Two of these tie the legs of a spraying drone together, left to right. Each also carries a radar at its middle and hides the radar's cable. We need 6,000 a year.

At the bar's height the leg axes are 484 mm apart. The legs are 20 mm tubes that lean 15° in the plane of the bar. Clamps on the legs take a 20 mm round bar and hold it up to 44 mm from each leg's axis. The 3 mm cable arrives from inside a leg, enters at the bar's end and must come out at mid-length, horizontally, toward the radar. Its plug is 6.2 mm across and passes a nylon bush of 8 mm outside diameter.

In a hard landing the legs try to spread, and bend the bar in the vertical plane with up to 10 N m. Mud, fertiliser and hosing are daily.

A cable inside and clamps outside call for a plain round tube. I take drawn 6061-T6, 20 mm outside with a 1.5 mm wall, sawn square and anodised black against fertiliser.

The section modulus is 375 mm³, so the landing moment gives 10,000 / 375 = 27 MPa, a small part of what the alloy bears.

The length comes from the leaning legs. Over the bar's 20 mm height, a leg's face reaches up to 13 mm inward of the point where the axes cross. I stop each end at 14 mm, which leaves 1 mm. That makes the bar 456 mm long, with 30 mm in each clamp, and the square cut needs no mitre.

The only other feature is an 8 mm hole through one wall at mid-length, for the bush. It faces the radar, so it lies at the side of the bar, close to the neutral axis of the landing load, and costs little strength.

The part in FreeCAD (millimetres):

```python
"""Crossbar, drawn on end: z runs along the bar from one end, and -x faces the radar."""

import math
import FreeCAD as App
import Part
from FreeCAD import Vector

LEAD_HOLE = 8
TRACK = 573
SKID_Z = 22
GEAR_D = 20
GEAR_WALL = 1.5
LEG_LEAN = 15
CROSSBAR_Z = 188


def tan(degrees):
    return math.tan(math.radians(degrees))


def leg_x(z):
    return TRACK / 2 - (z - SKID_Z) * tan(LEG_LEAN)


CROSSBAR_LONG = 2 * (leg_x(CROSSBAR_Z) - 14)


def lead_hole(z):
    """Through one wall of a tube, for a radar's lead."""
    return Part.makeCylinder(LEAD_HOLE / 2, GEAR_D / 2, Vector(-GEAR_D / 2 - 1, 0, z), Vector(1, 0, 0))


def gear_tube(long):
    outside = Part.makeCylinder(GEAR_D / 2, long)
    inside = Part.makeCylinder(GEAR_D / 2 - GEAR_WALL, long)
    return outside.cut(inside)


def make_crossbar():
    return gear_tube(CROSSBAR_LONG).cut(lead_hole(CROSSBAR_LONG / 2))


result = make_crossbar()
Part.show(result)
```
